Job: close the top of a robot's electronics body and carry four panel voltmeters. Ten a year, used indoors and dry.

The lid lies on a flat frame. From the centre of the screw pattern, x right and y back in mm, the frame's opening runs from x −85 to 85 and y −139 to 135. Its outer edge is at x ±100, y −157 and 153.

Fourteen M3 pan-head screws hold the lid:
- x −72/0/72 at y ±144
- x −90.3 at y 0/±59/±118
- x 90.3 at y 0/±107

The meters need cut-outs of 26.5 × 45.5, long side along y, centred at x −65.7 and y −62.5/−5.5/51.5/108.5. Their catches grip a 1.5 mm panel. Nothing rests on the lid, but it comes off for every repair.

The meters' catches settle the thickness: 1.5 mm. With no load to carry, flat 5052 sheet is enough, laser-cut with all its holes and then anodised.

I make it 188 × 296 mm with 2 mm corners. That overlaps the frame's opening by 9 mm or more on every side and stays inside the frame's edge, which protects it from knocks. At the long sides 2 mm of metal remains outside the screw holes. These are 3.4 mm, so fourteen screws still find their threads after the lid has been off.

The cut-outs have 0.5 mm corners. They stay at least 3.7 mm inside the frame's opening, which leaves room for the meters' bodies. The outer edge is chamfered 0.3 mm on both faces, as people handle it often.

The part in build123d (millimetres):

```python
"""Lid."""

from collections import namedtuple
from build123d import *

UP = Vector(0, 0, 1)
BREAK = 0.3  # chamfer on the cut edges of plates that are too large to tumble
CLEARANCE = {2: 2.4, 3: 3.4, 4: 4.5, 5: 5.5, 6: 6.6}
LID_Z = 163
LID_T = 1.5
LID, LID_Y, LID_SCREW_X, LID_SCREW_Y = (188, 296), 13, 90.3, 144
METER_CUT = (26.5, 45.5)
METER_X = -65.7
METERS = [(METER_X, -49.5 + 57 * k) for k in range(4)]


def at(origin, z_dir=UP, x_dir=None):
    return Location(Plane(origin=origin, x_dir=x_dir, z_dir=z_dir))


def level(points, z):
    return [(x, y, z) for x, y in points]


Drilling = namedtuple("Drilling", "at along d depth tap thread sink ream", defaults=(0, 0, 0, False))


def plain(d, points, depth, along=-UP):
    return [Drilling(Vector(p), along, d, depth) for p in points]


def clear(size, points, depth, along=-UP):
    return plain(CLEARANCE[size], points, depth, along)


def moved(place, holes):
    turn = Location((0, 0, 0), place.orientation)
    return [h._replace(at=(place * Pos(h.at)).position, along=(turn * Pos(h.along)).position) for h in holes]


def within(place, holes):
    return moved(place.inverse(), holes)


def drill(holes):
    """Cuts the holes from the part in hand; a thread stands at its major diameter."""
    tools = []
    for h in holes:
        r = (h.tap or h.d) / 2
        mouth = [(h.sink / 2, 0), (r, h.sink / 2 - r)] if h.sink else [(r, 0)]
        core = [(r, h.thread), (h.d / 2, h.thread)] if h.tap else []
        section = [(0, 0), *mouth, *core, (h.d / 2, h.depth), (0, h.depth)]
        face = Face(Wire.make_polygon([(a, 0, b) for a, b in section]))
        tools.append(Solid.revolve(face, 360, Axis.Z).moved(at(h.at, h.along)))
    add(tools, mode=Mode.SUBTRACT)


def outline(points, radius=1):
    """A polygon with round corners; a point's third number is a radius of its own."""
    with BuildSketch(mode=Mode.PRIVATE) as sketch:
        Polygon(*[p[:2] for p in points], align=None)
        for p in points:
            if r := p[2] if len(p) > 2 else radius:
                fillet(sketch.vertices().sort_by_distance((*p[:2], 0))[0], r)
    face = sketch.sketch.face()
    return face if face.normal_at().Z > 0 else -face


def panel(x0, x1, y0, y1, radius=1):
    return outline([(x0, y0), (x1, y0), (x1, y1), (x0, y1)], radius)


def centred(size, radius=1, x=0, y=0):
    return panel(x - size[0] / 2, x + size[0] / 2, y - size[1] / 2, y + size[1] / 2, radius)


def layer(face, z0, z1, mode=Mode.ADD):
    """Adds or cuts the outline between two heights."""
    extrude(face.moved(Pos(0, 0, z0)), z1 - z0, dir=UP, mode=mode)


def skin_edges(part):
    """The edges of a flat piece's two faces."""
    levels = part.edges().group_by(Axis.Z)
    return levels[0] + levels[-1]


LID_PLACE = Pos(0, LID_Y, LID_Z)
LID_POINTS = {"front": [(72 * k, LID_Y - LID_SCREW_Y) for k in (-1, 0, 1)], "rear": [(72 * k, LID_Y + LID_SCREW_Y) for k in (-1, 0, 1)],
              "left": [(-LID_SCREW_X, LID_Y + 59 * k) for k in range(-2, 3)], "right": [(LID_SCREW_X, LID_Y + 107 * k) for k in (-1, 0, 1)]}
LID_SCREWS = clear(3, level(sum(LID_POINTS.values(), []), LID_Z + LID_T), LID_T)
LID_OUTLINE = centred(LID, 2)

with BuildPart() as part:
    layer(LID_OUTLINE, 0, LID_T)
    chamfer(skin_edges(part), BREAK)
    for x, y in METERS:
        layer(centred(METER_CUT, 0.5, x, y - LID_Y), 0, LID_T, Mode.SUBTRACT)
    drill(within(LID_PLACE, LID_SCREWS))

result = part.part
```
